- Job: spread the pull of a forearm strap over the soft underside of the forearm.
- The strap is 20 mm wide and 1 mm thick. Under the arm its inner face follows a half circle of radius 21.4 mm; at both ends of that half circle it runs straight up into a cuff.
- The pad stays on the strap when this is pulled out for washing, and must bend with it.
- Peak load: about 200 N upward into the arm, for as long as the wearer grips hard.
- Against bare skin all day, with sweat; ISO 10993 data needed.
- 100 a year, in sizes that follow the wearer.

What hurts under a loaded strap is its edge. I make the pad 24 mm wide, so that soft foam stands 2 mm past the tape on each side.

It covers 140° of the half circle, centred under the arm. The last 20° at each end stay bare, where the strap turns up toward the cuff and extra thickness would only get in the way. The foam past the tape has nothing behind it and carries next to no load. Seen from below, the face that presses on the skin is thus about 20 × 36.5 mm, so 200 N is about 0.27 MPa if evenly spread. That is acceptable only as a short peak and has to be tried on the wearer.

The material is self-adhesive medical foam, 2 mm thick, cut flat as a plain strip 52 mm long and stuck to the strap. A flat strip needs no tool and is quickly recut for another arm.

The model, in CadQuery:

```python
"""Strap pad. y runs along the forearm and z up; the strap's half circle is centred 6.5 mm below the origin."""

import math
import cadquery as cq

LINER_T = 2
CUFF_LUG_X = (22.4, 25.7)
CUFF_R = CUFF_LUG_X[0]
STRAP_T = 1
STRAP_BEND_Z = -6.5
STRAP_PAD_W = 24
STRAP_PAD_WRAP = 140


def polar(r, angle):
    return r * math.cos(math.radians(angle)), r * math.sin(math.radians(angle))


def ring_sector(inner, outer, start, end, plane):
    """Part of a ring, between two angles."""
    middle = (start + end) / 2
    return (
        cq.Workplane(plane)
        .moveTo(*polar(outer, start))
        .threePointArc(polar(outer, middle), polar(outer, end))
        .lineTo(*polar(inner, end))
        .threePointArc(polar(inner, middle), polar(inner, start))
        .close()
    )


def under_arm(inner, outer, start, end):
    """A layer that follows the strap's half circle, between two angles counted from one end of it."""
    return ring_sector(inner, outer, -end, -start, cq.Plane.named("XZ", origin=(0, 0, STRAP_BEND_Z)))


pad = under_arm(
    CUFF_R - STRAP_T - LINER_T, CUFF_R - STRAP_T, 90 - STRAP_PAD_WRAP / 2, 90 + STRAP_PAD_WRAP / 2
).extrude(STRAP_PAD_W / 2, both=True)

result = pad
```
